- Job: spread the load of one levelling foot and one floor anchor into the thin floor of a kiosk's base cabinet, at a front corner.
- Datum: middle of the cabinet's front face; x to the side, y rearward.
- It lies on a 1.21 mm steel floor sheet. The sheet's front edge turns up, with the bend ending at y = 3.2; 25 up, it turns back as the door's sill, which covers this part as far as y = 26. A side wall's inner face runs from (460.5, 0) inward at 30° to the y axis.
- The floor has a large opening behind y = 90; beside it a rim 70 wide is left along the wall.
- M10 foot at (400, 24), with a weld nut DIN 929, 17 across flats, on top of this part, and a lock nut under the floor.
- M10 anchor at (352, 64), with a 20 mm washer; it may stand 1 mm off its place.
- Loads: 700 N up from the foot, 500 N down from the anchor.
- Indoors. Left and right corners mirror each other; 8 a year.

The floor sheet alone would dish under a 500 N anchor. A plate 3.04 thick is (3.04 / 1.21)³ = 16 times as stiff, and mild steel welds straight to the sheet.

The outline has four sides. The front edge at y = 6 stays 2.8 clear of the floor's bend. The outer edge follows the wall with a gap of 0.5, so the load enters close to the upright sheet. The inner edge at x = 330 and the slanting rear edge keep the plate on solid floor, in front of the opening and on its rim. The anchor's centre is 22 from the nearest edge, which leaves 12 between its washer and the weld.

The front edge cannot be welded: it lies 20 deep under the sill, and faces away from the torch. The other three edges are welded from y = 26 rearward, and the foot's two nuts clamp plate and floor together in front. The outer weld alone is 90 long; with a throat of 0.8, the foot's 700 N shear it with 700 / (90 × 0.8) = 10 N/mm², which is little for mild steel.

The foot's hole is 12.7. One of 11 would clear the M10 thread but not the weld nut's collar, 12.5 across: the nut would not sit down on the plate. The floor's own hole takes only the thread, and is 11. The anchor's is 13, because a hole drilled in concrete wanders.

The plate is flat and has no countersinks, so the same piece turned over fits the other corner. Laser cutting gives outline and holes in one step.

The model, in CadQuery:

```python
"""Front foot plate."""

import math
import cadquery as cq


def cos(angle):
    return math.cos(math.radians(angle))


def tan(angle):
    return math.tan(math.radians(angle))


steel_t = 1.21
weld_nut_hole = 12.7  # the collar of a DIN 929 M10 is 12.5 across
half_w, side_depth, wall_angle = 280, 315, 30
base_half = half_w + side_depth * tan(wall_angle)
foot_spots = [(-400, 24), (400, 24), (-45, 660), (45, 660)]
foot_plate_t = 3.04
foot_plate_gap = 0.5
front_plate_x = 330
front_plate_y = (6, 80, 110)
anchor_spots = [(-352, 64), (352, 64), (0, 630)]
anchor_hole = 13


def wall_x(y, depth):
    """Where the right wall lies at that y, that deep inside its outer face."""
    return base_half - y * tan(wall_angle) - depth / cos(wall_angle)


def foot_plate(outline, feet, anchor):
    """Welded on the floor along the edges that a torch can reach, it takes the feet's load and the anchor's to the walls."""
    return (
        cq.Workplane("XY")
        .polyline(outline)
        .close()
        .extrude(foot_plate_t)
        .edges("|Z")
        .fillet(3)
        .faces(">Z")
        .workplane(origin=(0, 0, 0))
        .pushPoints(feet)
        .hole(weld_nut_hole)
        .pushPoints([anchor])
        .hole(anchor_hole)
    )


def make_front_foot_plate():
    """The right one; turned over, it is the left."""
    front, middle, rear = front_plate_y
    return foot_plate(
        [(front_plate_x, middle), (front_plate_x, front), *[(wall_x(y, steel_t + foot_plate_gap), y) for y in (front, rear)]],
        foot_spots[1:2],
        anchor_spots[1],
    )


result = make_front_foot_plate()
```
